This is the first reduction in a small solar toy: a wheel driven by the motor, and a pinion that drives the next wheel, turning together and loose on a fixed 2 mm steel rod. All teeth are module 0.5, 20°.

Measure along the rod from the face of the bearing rib behind the gear. The rib reaches 2.6 mm above and below the rod's axis, runs sideways past the gear to the housing's wall, and its face has draft.
- Motor pinion: 8 teeth, profile shift +0.25, 11 mm away, from -1.4 to 2.2 mm. The ratio here is 4.5.
- Next wheel: 44 teeth, shift -0.25, 13.5 mm away, from 3.2 to 5.2 mm. The ratio here is 4.4.
- The next gear on the same rod begins at 6.2 mm.
- Nothing else comes within 10.9 mm of the rod over the first 3 mm.

It runs at about 2,200 rpm without oil, with 1.1 N mm at most. 50,000 a year.

The ratios fix 36 and 10 teeth. At 2,200 rpm and a fraction of a newton on the teeth, friction matters more than strength, so I mould both sets in one piece of acetal, with a 2.15 mm bore on the 2 mm rod.

A 10-tooth pinion would be undercut, so it is shifted by +0.25 and the wheel by -0.25. The centre distances stay as given.

The gear is 5.8 mm long in 6.2 mm of room, so it floats a little. It bears endwise only on a hub face 4 mm across, where the rubbing radius is small. Outside that, the back falls away by 3°, which keeps the teeth clear of the drafted rib and leaves them about 1.6 mm wide.

A pin gate leaves a stub. I sink it in a well 2 mm across and 0.6 deep, 4.4 mm from the axis, so it can't touch the rib. The front is recessed to a thinner web inside the toothed rim.

CAD program (CadQuery, mm):

```python
"""First gear. Z runs along the rod from its hub face, which lies 0.2 mm in front of the rib's face when the float is shared equally."""

import math
import cadquery as cq

SLIP = 0.15
DRAFT = 1
MODULE, BACKLASH, SHIFT = 0.5, 0.1, 0.25
FIRST_TEETH = 36
PINION_TEETH = 10
ROD_D = 2
ROD_BORE = ROD_D + SLIP
WHEEL_T = 2
WHEEL_WEB = 1.5
GEAR_L = 5.8
THRUST_R, BACK_SLOPE = 2, 3  # a loose wheel bears on its hub, and its back falls away so that the teeth clear the housing's drafted rib
GATE_SINK, WHEEL_WELL_D, WHEEL_WELL_AT = 0.6, 2, 4.4  # a well in each wheel's back keeps the stub of its gate off the running faces


def cos(degrees):
    return math.cos(math.radians(degrees))


def sin(degrees):
    return math.sin(math.radians(degrees))


def tan(degrees):
    return math.tan(math.radians(degrees))


def polar(r, degrees):
    return r * cos(degrees), r * sin(degrees)


def flank(teeth, shift, addendum, dedendum, thinning):
    """One involute flank from root to tip, as (radius, degrees from the tooth's middle), for module 1."""
    pitch, base = teeth / 2, teeth / 2 * cos(20)
    involute = lambda r: math.tan(a := math.acos(base / r)) - a
    half = (math.pi / 2 + 2 * shift * tan(20) - thinning) / teeth + involute(pitch)
    root, tip = pitch + shift - dedendum, pitch + shift + addendum
    return [(root, math.degrees(half))] + [(r, math.degrees(half - involute(r))) for r in (base, (base + tip) / 2, tip)]


def toothed(teeth, side, phase, z):
    """The outline of a wheel from one flank; phase 0 puts a tooth on X, 0.5 a gap."""
    outline, step = cq.Workplane("XY", origin=(0, 0, z)), 360 / teeth
    for k in range(teeth):
        middle = (k + phase) * step
        up, down = ([polar(r, middle + way * a) for r, a in side] for way in (-1, 1))
        outline = outline.lineTo(*up[0]) if k else outline.moveTo(*up[0])
        outline = (
            outline.lineTo(*up[1])
            .threePointArc(up[2], up[3])
            .lineTo(*down[3])
            .threePointArc(down[2], down[1])
            .lineTo(*down[0])
        )
    return outline.close()


def spur(teeth, z, shift=0.0, phase=0.0, addendum=1.1, dedendum=1.35, thinning=BACKLASH / 2):
    return toothed(teeth, [(r * MODULE, a) for r, a in flank(teeth, shift, addendum, dedendum, thinning / MODULE)], phase, z)


def behind_wheel(reach):
    """The room behind a loose wheel, out to the radius reach."""
    return (
        cq.Workplane("XZ")
        .polyline([(0, -1), (reach, -1), (reach, (reach - THRUST_R) * tan(BACK_SLOPE)), (THRUST_R, 0), (0, 0)])
        .close()
        .revolve(360, (0, 0, 0), (0, 1, 0))
    )


def gate_well():
    return cq.Workplane("XY", origin=(WHEEL_WELL_AT, 0, 0)).circle(WHEEL_WELL_D / 2).extrude(GATE_SINK, taper=DRAFT)


teeth = FIRST_TEETH

recess = cq.Workplane("XY", origin=(0, 0, WHEEL_WEB)).circle((MODULE * teeth - 4.5) / 2).extrude(WHEEL_T - WHEEL_WEB)
pinion = spur(PINION_TEETH, 1, SHIFT, 0.5, addendum=1).extrude(GEAR_L - 1)
bore = cq.Workplane("XY").circle(ROD_BORE / 2).extrude(GEAR_L)

gear = (
    spur(teeth, 0, -SHIFT)
    .extrude(WHEEL_T)
    .cut(recess)
    .cut(behind_wheel(MODULE * teeth))
    .cut(gate_well())
    .union(pinion)
    .cut(bore)
)

result = gear
```
